Background: compressed air crosses a turning robot joint through a small rotary union on the joint's axis. Electric cores share the same hollow shaft and twist round the hose. One part must hold the union and guide the cores.

Requirements, measured from the mounting face:
- locate in a Ø15 hole;
- hold the union's body, Ø12 x 18, on the axis. Its free-turning spindle, Ø10 x 12, points back at the hole;
- let a 6 mm hose run straight from the hole into the spindle, with room to push it in;
- let eight greased cores of up to 2 mm come through the hole round the hose and leave sideways before the spindle;
- no sharp edge where cores rub;
- carry only the union's friction and the fitter's push on the hoses;
- 240 a year.

A bush, two legs and a cup in one piece would need a mould with side cores. At 240 a year it is printed in PA12 powder, which needs no tool and is kind to the cores' insulation.

The bush has a 14.7 mm spigot, glued into the hole, and a Ø12.4 bore. Round the 6 mm hose this leaves a gap of 3.2 mm, enough for one layer of 2 mm cores. The bore's outlet is rounded by 1.5 mm.

The union's seat stands 24 mm up, so 10 mm stay free between bush and spindle for the hose and the departing cores. Two legs with rounded edges, opposite each other, leave two side windows of about 17 mm each. The cup is Ø12.2 and 10 mm deep, with glue room round the body. A ledge with an 11 mm hole stops the body and lets the Ø10 spindle turn.

The Ø18 outer edges of the bush's flange and of the cup's underside are rounded by 1 mm between the legs. Cores that leave by the windows and run on past the cup can rub on both, and square edges there would wear their insulation.

CAD program (FreeCAD, mm):

```python
"""Swivel holder. A cable bush with two round-edged legs, which carry a cup for the air swivel's body."""

import math
import FreeCAD as App
import Part
from FreeCAD import Vector

EDGE = 0.5

TUBE = 15
TUBE_WALL = 1
BUSH_SPIGOT, BUSH_FLANGE = 1.5, 2
SWIVEL = (12, 18)
SWIVEL_SPINDLE = (10, 12)
SWIVEL_GAP, HOLDER_SEAT, HOLDER_LEDGE, LEG_ANGLES, LEG_ARC = 10, 10, 1.5, (60, 240), 30  # the cores leave between bush and spindle, past the holder's legs
SWIVEL_Z = BUSH_FLANGE + SWIVEL_GAP + SWIVEL_SPINDLE[1]  # its body's seat, from that of the bush
HOLDER_ROUND = 1  # on the outer edges of flange and cup, where the cores leave the windows


def chamfered(points):
    """The corners of a closed outline; a third number breaks that corner."""
    out = []
    for before, corner, after in zip([points[-1], *points], points, [*points[1:], points[0]]):
        if len(corner) < 3:
            out.append(tuple(corner))
            continue
        for other in (before, after):
            t = corner[2] / math.dist(corner[:2], other[:2])
            out.append((corner[0] + (other[0] - corner[0]) * t, corner[1] + (other[1] - corner[1]) * t))
    return out


def half_section(outer, inner):
    """The half section of a round piece, from rows of (diameter, z, chamfer), both front to rear."""
    corners = chamfered([(d / 2, *rest) for d, *rest in [*outer, *inner[::-1]]])
    points = [Vector(x, 0, z) for x, z in corners]
    return Part.Face(Part.makePolygon([*points, points[0]]))


def revolved(face):
    return face.revolve(Vector(0, 0, 0), Vector(0, 0, 1), 360)


def round_edges(shape, diameter, z):
    """The circular edges of this diameter at height z."""
    return [
        e for e in shape.Edges
        if isinstance(e.Curve, Part.Circle)
        and abs(e.Curve.Radius - diameter / 2) < 1e-5
        and abs(e.Curve.Center.z - z) < 1e-5
    ]


def polar(radius, angle):
    a = math.radians(angle)
    return Vector(radius * math.cos(a), radius * math.sin(a), 0)


def slot_arc(radius, start, end, width):
    """A slot along an arc around the origin, with round ends."""
    r = width / 2
    inside, outside = radius - r, radius + r
    middle = (start + end) / 2
    arcs = [
        Part.Arc(polar(outside, start), polar(outside, middle), polar(outside, end)),
        Part.Arc(polar(outside, end), polar(radius, end) + polar(r, end + 90), polar(inside, end)),
        Part.Arc(polar(inside, end), polar(inside, middle), polar(inside, start)),
        Part.Arc(polar(inside, start), polar(radius, start) + polar(r, start - 90), polar(outside, start)),
    ]
    return Part.Face(Part.Wire([a.toShape() for a in arcs]))


board_bore = TUBE - 2 * TUBE_WALL + 2


def make_cable_bush():
    """One in the sensor and one in the board keep the twisting cables off every edge of the hollow shaft."""
    hole, bore = board_bore, TUBE - 2 * TUBE_WALL - 0.6
    bush = revolved(half_section([(hole - 0.3, -BUSH_SPIGOT), (hole - 0.3, 0), (hole + 3, 0), (hole + 3, BUSH_FLANGE)], [(bore, -BUSH_SPIGOT, 0.3), (bore, BUSH_FLANGE)]))
    return bush.makeFillet(1.5, round_edges(bush, bore, BUSH_FLANGE))


outside, seat, ledge, foot, top = board_bore + 3, SWIVEL[0] + 0.2, SWIVEL_SPINDLE[0] + 1, SWIVEL_Z - HOLDER_LEDGE, SWIVEL_Z + HOLDER_SEAT
bush = make_cable_bush()
bush = bush.makeFillet(HOLDER_ROUND, round_edges(bush, outside, BUSH_FLANGE))

cup = revolved(half_section([(outside, foot), (outside, top, EDGE)], [(ledge, foot), (ledge, SWIVEL_Z), (seat, SWIVEL_Z), (seat, top, EDGE)]))
cup = cup.makeFillet(HOLDER_ROUND, round_edges(cup, outside, foot))

legs = []
for angle in LEG_ANGLES:
    slot = slot_arc((outside + seat) / 4, angle - LEG_ARC / 2, angle + LEG_ARC / 2, (outside - seat) / 2 - 0.3)
    legs.append(slot.extrude(Vector(0, 0, foot + HOLDER_ROUND)))  # the legs end inside the cup, past its rounded edge

holder = bush.multiFuse([*legs, cup]).removeSplitter()

result = holder
Part.show(result)
```
